- Two cabinet doors meet in the middle, and only the right one has a latch. This part, fixed to the left door, lets the right door hold it shut.
- Datum: the middle of the gap between the doors, and the front face of the fixed upright behind them, which is 50 wide.
- The gap is 3.5. Each door has an edge flange 1.5 thick; the flanges end 1.5 in front of the upright.
- Inside the left door, the back of its skin is 18.5 in front of the upright.
- The doors are 319 high, with folded corners. Latch parts begin 39 to the right.
- Someone may tug at the left door with 100 N.
- 20 a year; painted with the door.

The right door has to trap something that belongs to the left one, in the 1.5 left between the door flanges and the upright. An angle folded from 1.5 sheet fills that space exactly: the upright stops it behind, and the right door's flange shuts on its front.

One leg, 16 wide, lies against the inside of the left door's edge flange and is spot-welded there. It stops 2.5 short of the skin, so it clears the fold. The other leg is 22 wide and reaches 15.5 behind the right door, still well short of the latch.

The bend in the angle's inside corner has a radius of 1.5. The left door's flange, as drawn, ends square 1.5 in front of the upright; it overlaps the bend by 0.6 and keeps the angle from seating. So before the strip is made, the door's designer is asked to cut that flange back by 1.5 over the middle 274 of its height, 2 past the strip at each end. There it ends 3 in front of the upright, where the bend runs out into the flat leg.

A length of 270 leaves the door's folded corners free. A tug of 100 N acts about 6.5 from the weld leg, on 270 x 1.5² / 6 = 101 mm³. That is under 10 MPa, so thin mild steel is plenty, and it welds and paints with the door.

CAD program (build123d, mm):

```python
"""Meeting strip. X runs down the door from the strip's mid-length, Y to the right, Z to the front.
The origin is the angle's outer corner: on the upright's front face, 4.75 left of the middle of the gap."""

import math
from build123d import *

SHEET = 1.5
MEETING_L = 270
MEETING = [(0, 16), (0, 0), (22, 0)]  # seats only once the left door's flange is cut back to z = 3, clear of the bend


def legs_of(path, t, r):
    """The flat legs of a folded section as (start, end, normal, degrees of the bend that follows).
    path is one face of the sheet in (y, z); the metal lies to its left; r is the inside radius."""
    points = [Vector(0, *p) for p in path]
    ways = [(b - a).normalized() for a, b in zip(points, points[1:])]
    turns = [0, *(math.atan2(u.cross(v).X, u.dot(v)) for u, v in zip(ways, ways[1:])), 0]
    setback = [(r + t if a > 0 else r) * math.tan(abs(a) / 2) for a in turns]
    return [(points[i] + way * setback[i], points[i + 1] - way * setback[i + 1], Vector(0, -way.Z, way.Y), math.degrees(turns[i + 1]))
            for i, way in enumerate(ways)]


def leg_ends(span, mitres, point, normal, t):
    """Where a leg begins and ends along X at a point of its section; a mitred end runs out at 45 degrees with y."""
    out = min(point.Y, point.Y + normal.Y * t)
    return span[0] - mitres[0] * out, span[1] + mitres[1] * out


path = MEETING
t = SHEET
spans = (-MEETING_L / 2, MEETING_L / 2)
mitres = (0, 0)
r = None

r = r or t
legs = legs_of(path, t, r)
spans = spans if isinstance(spans, list) else [spans] * len(legs)
along = lambda p, x: p + Vector(x, 0, 0)
with BuildPart() as sheet:
    for i, (a, b, normal, turn) in enumerate(legs):
        (a0, a1), (b0, b1) = (leg_ends(spans[i], mitres, p, normal, t) for p in (a, b))
        if (b - a).length > 0.01:
            extrude(Face(Wire.make_polygon([along(a, a0), along(a, a1), along(b, b1), along(b, b0)])), t, dir=normal)
        if turn:
            c0, c1 = leg_ends(spans[i + 1], mitres, legs[i + 1][0], legs[i + 1][2], t)
            x0, x1, back = max(b0, c0), min(b1, c1), b + normal * t
            edge = Face(Wire.make_polygon([along(b, x0), along(b, x1), along(back, x1), along(back, x0)]))
            revolve(edge, Axis(b + normal * (r + t if turn > 0 else -r), (math.copysign(1, turn), 0, 0)), abs(turn))

result = sheet.part
```
